Three motor leads, each 2.2 mm thick and 2.8 mm apart, lie side by side along the top of a quadcopter's arm and need shielding from grit, branches and broken propeller blades. Measured inward from the motor's axis, the arm narrows to 12 mm wide at 42 mm, and from 95 mm on the leads must be free to rise towards the electronics; at the other end they fan down out of the motor, whose 36 mm bell turns from 4.5 mm above the arm. Under the leads a slot 5 mm wide goes right through the arm from 19 to 66 mm; the motor's guard closes it from below as far as 41 mm. The part has to stay on with bands drawn round the arm, come off for repairs, and be made 1,200 times a year.

The leads are 7.8 mm wide together. With 0.2 mm of play and a 0.9 mm wall each side, the cover is 10 mm wide and leaves 1 mm of arm on either hand, so a tie or tape pulls it down squarely. It is 3.3 mm high, just enough for the leads.

Two shallow grooves along the top show inside as ridges between the leads. They give each lead its own lane and stiffen the thin roof.

Towards the motor it widens into a boot, 16 mm wide and 5.5 mm high, where the leads come down from the windings. The boot starts 18.6 mm from the axis and leans back, which leaves 0.9 mm to the turning bell.

The cover shields the leads only from above and from the sides. From 41 to 66 mm the arm's slot leaves them open to grit and twigs from below, over a length of 25 mm. Before the bands go on, a strip of cloth tape, 10 mm wide and 0.5 mm thick, must be stuck along the arm's underside from 41 to 70 mm to close it. There it butts against the guard, laps the slot by 2.5 mm on either side and by 4 mm at the inner end, and stays on the arm when the cover comes off. The strip is a piece of its own, so the aircraft's designer is asked to add one to each arm, and to draw the cable tie at 44.5 mm, which goes round it, with its loop and head 0.5 mm lower under the arm. The aircraft's model still lacks this strip, and the program here builds the cover alone.

PA6 is tough at this thickness, and the number pays for a mould. The sides have 3° of draft. Both open ends lean by 4°, so that the two mould halves shut on each other there without slides.

The part in build123d (millimetres):

```python
"""Wire cover."""

import math
from build123d import *

ARM_FLARE_END = 42
WIRE_D = 2.2
WIRE_PITCH = 2.8
COVER_START, COVER_END, COVER_WALL, COVER_H, BOOT_W, BOOT_H, COVER_DRAFT = 18.6, 91, 0.9, 3.3, 16, 5.5, 3
COVER_END_LEAN = 4  # the mould shuts off on both open ends
COVER_W = 2 * WIRE_PITCH + WIRE_D + 2 * COVER_WALL + 0.4


def outline(corners, radius=0):
    """A face through the corners, rounded by their third number or else by radius."""
    with BuildSketch(mode=Mode.PRIVATE) as sketch:
        with BuildLine():
            Polyline(*[c[:2] for c in corners], close=True)
        make_face()
        for x, y, *own in corners:
            if r := own[0] if own else radius:
                fillet(sketch.vertices().sort_by_distance((x, y, 0))[0], r)
    return sketch.sketch


def cover_body(inset):
    """The wire cover's outside, or with inset the room under it: a flared boot and a run with one rib a wire."""
    lean = math.tan(math.radians(COVER_DRAFT))
    hood = lambda w, h: outline([(-w / 2, 0, 0), (w / 2, 0, 0), (w / 2 - h * lean, h, 1.9 - inset), (-w / 2 + h * lean, h, 1.9 - inset)])
    with BuildPart(mode=Mode.PRIVATE) as body:
        for at, w, h in ((ARM_FLARE_END, COVER_W, COVER_H), (COVER_START, BOOT_W, BOOT_H)):
            with BuildSketch(Plane.YZ.offset(-at)):
                add(hood(w - 2 * inset, h - inset))
        loft(ruled=True)
        with BuildSketch(Plane.YZ.offset(-COVER_END)):
            add(hood(COVER_W - 2 * inset, COVER_H - inset))
            with Locations(*[(way * WIRE_PITCH / 2, COVER_H + 0.35) for way in (-1, 1)]):
                Circle(0.8 + inset, mode=Mode.SUBTRACT)
        extrude(amount=COVER_END - ARM_FLARE_END)
        with BuildSketch(Plane.XZ):
            with Locations((-(COVER_START + COVER_END) / 2, 0)):
                Trapezoid(COVER_END - COVER_START, 2 * BOOT_H, 90 - COVER_END_LEAN, align=(Align.CENTER, Align.MIN))
        extrude(amount=BOOT_W, both=True, mode=Mode.INTERSECT)
    return body.part


with BuildPart() as part:
    add(cover_body(0))
    add(cover_body(COVER_WALL), mode=Mode.SUBTRACT)

result = part.part
```
